- Upright of the pedestal under a floor-mounted industrial robot.
- Datum: the robot's mounting face and its vertical axis. The floor lies 390 mm below.
- On top: a plate 29.5 mm thick. Four M20 bolts on a 454 mm square come just through it.
- At the foot: a 20 mm sole plate, cut to suit the column and lying inside it, flush with the floor.
- Four M24 floor anchors on a 300 mm square go through the sole. They are tightened from above, through the column, with a socket 50 mm across.
- Worst load from the robot: 13,000 N m overturning and 6,000 N m of twist.
- Dry workshop floor.
- 400 a year.

The anchors and the robot's bolts set the size. Inside, the sockets need a clear square of 350 mm. Outside, the M20 bolts have to miss the corners. A square hollow section of 430 mm with a 12 mm wall leaves 406 inside. Its 28 mm corner radius keeps the bolts about 18.5 mm clear.

Strength is no issue. The section modulus is about 2,620 cm³, so 13,000 N m gives roughly 5 MPa, and the twist adds under 2 MPa of shear. S235 is ample and welds easily to both plates.

A section needs only two square saw cuts, where four plates would need four long seams. But 430 mm is not a standard size: it would have to be rolled to order, for only about 144 m a year. Nothing here needs it. A stock section of 400 mm with a 12.5 mm wall leaves 375 inside for the sockets, keeps the bolts at least 35 mm clear and sees under 6 MPa in bending. The column as drawn must be changed to that size before it is made, and the sole cut to match. The length is what remains between floor and top plate: 390 - 29.5 = 360.5 mm. It has no holes, since everything is reached from above. It is painted after welding, so no paint burns at the seams.

The model, in CadQuery:

```python
"""Pedestal column."""

import cadquery as cq

PEDESTAL_H = 390
COLUMN, COLUMN_WALL, COLUMN_R = 430, 12, 28
PLATE_T = 29.5

height = PEDESTAL_H - PLATE_T
inner = COLUMN - 2 * COLUMN_WALL

column = (
    cq.Workplane("XY", origin=(0, 0, -PEDESTAL_H))
    .rect(COLUMN, COLUMN)
    .extrude(height)
    .edges("|Z")
    .fillet(COLUMN_R)
)
bore = (
    cq.Workplane("XY", origin=(0, 0, -PEDESTAL_H))
    .rect(inner, inner)
    .extrude(height)
    .edges("|Z")
    .fillet(COLUMN_R - COLUMN_WALL)
)

result = column.cut(bore)
```
